A drone's wall camera hangs on a pivot in one side plate; this second plate, 20 mm away, stiffens the first against twist. From the pivot, in mm, with y outward and z up, both plates are bolted with M3 to a bracket at (-102, -18) and (-87, -34), and to each other through spacers at (9, 33) and (8, -19). The aiming clamp's 8 mm collar passes through this plate at 22 mm radius, and swings 45 degrees up and down from the inward side. The pivot's 9 mm screw head must be reachable too. A lamp driver needs two M3 holes at (-69, -9) and (-43, -9). The camera's overhang loads the pair with 0.2 N m. Yearly need: 80.

Twist is what a single thin plate resists badly. With two plates 22 mm apart between their middles, 0.2 N m becomes a pair of in-plane forces of only 9 N, so 2 mm of phenolic laminate is ample.

One large window serves both screws. It is rounded at 8 mm, leaves about 2 mm beside the clamp's collar at full aim, and opens over the pivot so that a key reaches its head. The clamp's knurl stays outside the plate, within reach of fingers.

The outline runs as an arm from the bracket's bolts and widens round the window to take in both spacers. The arm stays solid where the lamp driver is screwed on, and a small three-cornered window lightens it above. With holes and windows all in one plane, the plate is drilled and routed in one set-up.

The part in CadQuery (millimetres):

```python
"""Outer cheek, drawn flat with the pivot at the origin: x here is the brief's y (outward), and y here is its z (up)."""

import cadquery as cq

PLATE = 2
M3_PLATE = 3.2
CHEEK = [(-110, -42), (-74, -42), (-18, -32), (14, -26), (25, -2), (19, 41), (-18, 42), (-60, 18), (-88, -7), (-110, -8)]  # from the pivot
CHEEK_BOLTS, CHEEK_TIES = [(-102, -18), (-87, -34)], [(9, 33), (8, -19)]
DRIVER_AT = (-56, -9)
DRIVER_HOLES = 26
SIDES = (1, -1)


def rounded(points, radius):
    """A polygon plate with round corners."""
    return cq.Workplane("XY").polyline(points).close().extrude(PLATE).edges("|Z").fillet(radius)


DRIVER_POSTS = [(DRIVER_AT[0] + s * DRIVER_HOLES / 2, DRIVER_AT[1]) for s in SIDES]


def make_outer_cheek():
    holes = (
        cq.Workplane("XY")
        .pushPoints(CHEEK_BOLTS + CHEEK_TIES + DRIVER_POSTS)
        .circle(M3_PLATE / 2)
        .extrude(PLATE)
    )
    return (
        rounded(CHEEK, 6)
        .cut(rounded([(-49, 15), (-33, 16), (-17, 35)], 2))
        .cut(rounded([(-34, -26), (-4, -23), (16, -4), (13, 24), (-14, 27), (-34, 4)], 8))  # the clamp swings in this window
        .cut(holes)
    )


result = make_outer_cheek()
```
